- Right side wall of a robot's control cabinet. Datum: front edge, bottom edge and outer face.
- Depth front to back 643 mm. A roof lies on top at 848 mm; a floor joins at 200 mm height, and a mounting plate 495 mm behind the front.
- Front: a door seal 10 mm wide presses along the edge above the floor. Hinges attach near heights 310 and 740.
- Rear: a removable panel, held by M5 screws at heights 60, 430 and 800, 14 mm in from the outer face. The nuts can't be held from inside.
- Outside: an M5 screw for a cable clip, 45 mm behind the front at height 680.
- Floor, roof, mounting plate, a socket panel under the floor and a plinth inside the lowest 14 mm are sheet steel, joined for good.
- Half the cabinet's 150 kg hangs on it when lifted.
- 60 a year, dusty hall.

Thin sheet neighbours joined for good mean welding, so the wall is DC01, which folds and welds easily. It is 2 mm thick, cut by laser, folded and painted after welding.

A flat sheet of 643 × 848 mm would drum and give the seal no face. Both upright edges are therefore folded in by 25 mm. The front lip gives the 10 mm seal its face; the rear lip takes the back panel.

Three self-clinching M5 nuts sit in the rear lip, 14 mm from the outer face. Their 8.7 mm bodies clear the 4 mm bend and leave more than 6 mm to the lip's edge. A fourth takes the cable clip. Pressed-in nuts need no hand behind them.

Lifting is no concern: 750 N over some 1,370 mm² of section is below 1 MPa.

The model, in build123d:

```python
"""Right wall, drawn where it stands on the robot: outer face at x = 362, front edge at y = -1395, bottom edge at z = 860."""

import math
from collections import namedtuple
from build123d import *

def polar(radius, angle):
    return radius * math.cos(math.radians(angle)), radius * math.sin(math.radians(angle))


UP = (0, 0, 1)
LEFT = (-1, 0, 0)
AHEAD = (0, 1, 0)
CUT = Mode.SUBTRACT
MIDDLE = ((0, 0),)
SENSOR_PORT = 9.73  # G1/8
PITCH = {3: 0.5, 4: 0.7, 5: 0.8, 6: 1, 8: 1.25, SENSOR_PORT: 0.907, 10: 1.5, 12: 1.75, 16: 2, 18: 1, 20: 1.5, 24: 3, 30: 2, 45: 1.5, 55: 2, 210: 3}  # thread pitches: ISO 261, some of them fine, and G1/8
CLINCH = {4: (5.4, 7.9, 2), 5: (6.4, 8.7, 2), 6: (8.7, 11, 4)}  # self-clinching nuts: shank, body, height


def side(x, y=0, z=0, way=1):
    """A face that looks to the right, or to the left with way = -1."""
    return Plane((x, y, z), (0, 1, 0), (way, 0, 0))


def grid(us, vs):
    return tuple((u, v) for u in us for v in vs)


def pair(half):
    return -half, half


def belt(*wheels):
    """The face inside a belt that runs anticlockwise round (u, v, radius); a negative radius is a hollow."""
    touches = []
    for (u0, v0, r0), (u1, v1, r1) in zip(wheels, wheels[1:] + wheels[:1]):
        turn = math.atan2(v1 - v0, u1 - u0) - math.acos((r0 - r1) / math.hypot(u1 - u0, v1 - v0))
        touches.append(math.degrees(turn))
    arcs = []
    for (u, v, r), start, end in zip(wheels, touches[-1:] + touches, touches):
        sweep_by = (end - start) % 360 if r >= 0 else -((start - end) % 360)
        arcs.append([Vector(u, v) + Vector(polar(r, start + sweep_by * t)) for t in (0, 0.5, 1)])
    edges = [Edge.make_three_point_arc(*arc) for arc, wheel in zip(arcs, wheels) if wheel[2]]
    return Face(Wire(edges + [Edge.make_line(a[2], b[0]) for a, b in zip(arcs, arcs[1:] + arcs[:1])]))


def rounded(*corners):
    """The face inside corners (u, v, radius), given anticlockwise."""
    wheels = []
    for before, (u, v, r), after in zip(corners[-1:] + corners, corners, corners[1:] + corners[:1]):
        a, b = (Vector(before[0] - u, before[1] - v)).normalized(), (Vector(after[0] - u, after[1] - v)).normalized()
        centre = Vector(u, v) + (a + b) * (r / abs(a.cross(b).Z))
        wheels.append((centre.X, centre.Y, math.copysign(r, b.cross(a).Z)))
    return belt(*wheels)


def window(u, v, width, height, radius, angle=0):
    """A rectangle with round corners about (u, v)."""
    corners = [(a * width / 2, b * height / 2, radius) for a, b in ((-1, -1), (1, -1), (1, 1), (-1, 1))]
    return Pos(u, v) * Rot(0, 0, angle) * rounded(*corners)


def prism(face, start, end, on=Plane.XY, mode=Mode.ADD):
    """The face extruded square to a plane, between two heights over it."""
    extrude(on.offset(start) * face, end - start, dir=on.z_dir, mode=mode)


def folded(path, thickness, radius=None):
    """The section of bent sheet; the metal lies to the left of the path."""
    radius = radius or thickness
    points = [Vector(p) for p in path]
    ways = [(b - a).normalized() for a, b in zip(points, points[1:])]
    right, left = [], []
    for p, before, after in zip(points, ways[:1] + ways, ways + ways[-1:]):
        bend = before.cross(after).Z
        across = p + Vector(0, 0, 1).cross(before + after) * (thickness / (1 + before.dot(after)))
        radii = (radius + thickness, radius)[::1 if bend > 0 else -1] if abs(bend) > 1e-6 else (0, 0)
        right.append((p.X, p.Y, radii[0]))
        left.append((across.X, across.Y, radii[1]))
    return rounded(*right, *reversed(left))


EDGE_BREAK, FINGER = 0.3, 12.5  # cut edges that a hand or a cable meets are brushed or ground off so far


def break_edges(piece, thickness, size):
    """Breaks the cut edges of the sheet or plate that is being built, but for round holes that no finger enters; a size of 0 leaves it as cut."""
    if size:
        rims = {face for face in piece.faces() if 2 * face.area < thickness * sum(edge.length for edge in face.edges())}
        cut = {edge for face in rims for edge in face.edges()}
        skins = [face for face in piece.faces() if face not in rims]
        wires = [face.outer_wire() for face in skins] + [wire for face in skins for wire in face.inner_wires() if len(wire.edges()) > 1 or wire.length > math.pi * FINGER]
        chamfer([edge for wire in wires for edge in wire.edges() if edge in cut], size)


def outline(*points):
    return Face(Wire.make_polygon(points))


Cut = namedtuple("Cut", "kind face d depth spots cored lead", defaults=(0, MIDDLE, 0, 0))


def machine(cuts):
    """Takes the machined features out of the piece that is being built."""
    for cut in cuts.values():
        if isinstance(cut.d, tuple):
            tool = Solid.extrude(window(0, 0, *cut.d, 10), (0, 0, cut.depth))
        else:
            r, floor = (CLINCH[cut.d][0] if cut.kind == "nut" else cut.d) / 2, -cut.depth
            if cut.kind in ("face", "spigot"):
                inner = cut.cored / 2 * (cut.kind == "spigot")
                section = [(inner, 0), (r, 0), (r, cut.depth), (inner, cut.depth)]
            else:
                mouth = [(r, -cut.lead), (r + cut.lead, 0)] if cut.lead else [(r, 0)]
                pitch = PITCH[cut.d] if cut.kind == "tap" else 0  # a tap drill goes two pitches deeper
                end = [(0, floor - 2 * pitch), (r - pitch / 2, floor - 2 * pitch), (r - pitch / 2, floor)] if pitch else [(0, floor)]
                section = [*end, (r, floor), *mouth, (0, 0)]
            tool = Solid.revolve(outline(*[(u, 0, z) for u, z in section]), 360, Axis.Z)
        add([place * tool for place in seats(cut)], mode=CUT)


def seats(cut, above=0, frame=Location()):
    """The places of a feature's spots, at a height over its face."""
    return [frame * cut.face.location * Pos(u, v, above) for u, v in cut.spots]


SHEET = 2
LIP = 25
CABINET_HALF = 362
CABINET_FRONT = -1395
CABINET_BACK = -752
CABINET_SKIRT = 860
CABINET_TOP = 1710
BACK_SCREWS = grid(pair(CABINET_HALF - 14), (920, 1290, 1660))
BACK_FACE = Plane((0, CABINET_BACK, 0), LEFT, AHEAD)
RIGHT_WALL_CUTS = {"clip": Cut("nut", side(CABINET_HALF, -1350, 1540), 5, SHEET), "back": Cut("nut", BACK_FACE, 5, SHEET, BACK_SCREWS[:3])}


def channel(us, web, tips, thickness=SHEET):
    """The section of a panel with both edges folded: its web lies at v = web, its flanges end at v = tips."""
    path = [(us[0], tips), (us[0], web), (us[1], web), (us[1], tips)]
    return folded(path if tips > web else path[::-1], thickness)


def cabinet_wall(way):
    prism(channel((CABINET_FRONT, CABINET_BACK), -way * CABINET_HALF, -way * (CABINET_HALF - LIP)), CABINET_SKIRT, CABINET_TOP - SHEET, Plane((0, 0, 0), AHEAD, UP))


edge = EDGE_BREAK

with BuildPart() as wall:
    cabinet_wall(1)
    machine(RIGHT_WALL_CUTS)
    break_edges(wall, SHEET, edge)

result = wall.part
```
